Under a drone's hub, this part carries one retracting leg with its crank and servo. Datum: hub centre and the hub plate's underside; r outward, y across, depth down.

- Hub plate: M2.5 threads at r 117, y ±10.5; M3 threads at r 103, y ±10.5 and r 135, y 0.
- Leg pivot: 5 mm screw across, r 97, depth 51. The leg's head is 32.7 wide.
- Crank axis: r 125, depth 23; crank 32.6 long; an 8.4 mm servo coupling enters from one side.
- Servo and crank bearings: M3 at r 91 and 139, depths 18 and 28, on both sides.
- Spring pin: 3 mm, across, r 143.5, depth 11.
- Keep clear under the hub plate: a cable grommet at r 83.5, y 0, 6.6 across and 1 high; screw heads at r 146.5, y ±16, 4.7 across and 1.4 high.
- Touchdown on a skid's end twists the leg with 19 N m about the radial line; standing, the crank bearings carry 500 N.
- Both sides' holes must line up.
- Outdoor use; 4,000 a year.

Everything turns on axes that cross from side to side, so the frame is a channel: a web under the hub plate and two flanges, 33 mm apart inside. At 4,000 a year, laser cutting and two bends avoid a casting die. 5052-H32 in 2 mm folds round a 2.5 mm radius without cracking, which harder alloys would not.

Holes made in the flat would drift with the bends. The cross holes are therefore drilled through both flanges after folding, and the leg pivot is reamed to 5.02 mm. The four web holes at y ±10.5 are drilled then too: their edges lie only about 2 mm from the bends, which would pull them out of round.

The 19 N m twist sets the fixing. It loads the flanges with 19 / 0.035 = 540 N, one up and one down. Two M3 screws close to the leg pivot, 10.5 mm off centre, leave that force a lever of only 7 mm. Averaged along the web at the screws, less their holes, the stress is about 120 MPa. Near the pivot I expect up to 180, against a yield of 193. That is the weak spot, and a test must confirm it.

CAD program (CadQuery, mm):

```python
"""Retract frame. x runs outward from the hub's centre, y across and z up; the hub plate's underside lies at z = -47."""

import cadquery as cq

PLATE = 2
GAP = 43
LOW = -PLATE - GAP
UNDER = LOW - PLATE
ARM_SPACER = (117, 10.5)
LEG_PIVOT = (97, -98)
FRAME_SHEET, FRAME_HALF, FRAME_BEND = 2, 16.5, 2.5
FLANGE_SCREWS, OUTER_SCREW = [(103, s * ARM_SPACER[1]) for s in (1, -1)], (135, 0)  # a screw beside each flange, over the leg's pivot, holds the frame when a skid lands on its end
SERVO_SHAFT = (125, -70)
SERVO_OFFSET = 10
SERVO_HOLES = (48, 10)
SPRING_PIN = (143.5, -58)
SIGNS = (1, -1)
SERVO_BOLTS = [(SERVO_SHAFT[0] - SERVO_OFFSET + a * SERVO_HOLES[0] / 2, SERVO_SHAFT[1] + b * SERVO_HOLES[1] / 2) for a in SIGNS for b in SIGNS]

FRAME_OUT = FRAME_HALF + FRAME_SHEET
FRAME_ENDS = (87, 141)
FRAME_KNEE = UNDER - FRAME_SHEET - FRAME_BEND
FRAME_TIP, FRAME_FOOT = 149, -107

# diameter and places (x, z) of the holes across the frame
ACROSS_HOLES = [(5.02, [LEG_PIVOT]), (3, [SPRING_PIN]), (9, [SERVO_SHAFT]), (3.1, SERVO_BOLTS)]
# diameter and places (x, y) of the holes through the base
FRAME_BASE_HOLES = [(2.9, [(ARM_SPACER[0], s * ARM_SPACER[1]) for s in SIGNS]), (3.4, [*FLANGE_SCREWS, OUTER_SCREW])]
# corners (x, z, radius) of the side view
FRAME_SIDE = [(FRAME_ENDS[1], UNDER, 0), (FRAME_ENDS[1], FRAME_KNEE - 1, 0), (FRAME_TIP, FRAME_KNEE - 2, 2), (FRAME_TIP, -87, 4), (118, -89, 10),
              (103, FRAME_FOOT, 6), (FRAME_ENDS[0], FRAME_FOOT, 8), (FRAME_ENDS[0], UNDER, 0)]

# the bent channel, at full length and depth
length, height = FRAME_TIP - FRAME_ENDS[0], UNDER - FRAME_FOOT
foot = cq.Workplane("XY", origin=(FRAME_ENDS[0], 0, FRAME_FOOT))
inside = (
    foot.box(length, 2 * FRAME_HALF, height - FRAME_SHEET, centered=(False, True, False), combine=False)
    .edges("|X and >Z")
    .fillet(FRAME_BEND)
)
channel = (
    foot.box(length, 2 * FRAME_OUT, height, centered=(False, True, False), combine=False)
    .edges("|X and >Z")
    .fillet(FRAME_BEND + FRAME_SHEET)
    .cut(inside)
)

# the side view trims the channel
side = (
    cq.Workplane("XZ", origin=(0, FRAME_OUT, 0))
    .polyline([(x, z) for x, z, r in FRAME_SIDE])
    .close()
    .extrude(2 * FRAME_OUT)
)
for x, z, r in FRAME_SIDE:
    if r:
        side = side.edges(cq.selectors.NearestToPointSelector((x, 0, z))).fillet(r)
frame = channel.intersect(side)

for d, places in ACROSS_HOLES:
    frame = frame.copyWorkplane(cq.Workplane("XZ", origin=(0, -FRAME_OUT, 0))).pushPoints(places).hole(d)
for d, places in FRAME_BASE_HOLES:
    frame = frame.copyWorkplane(cq.Workplane("XY", origin=(0, 0, UNDER))).pushPoints(places).hole(d)

result = frame
```
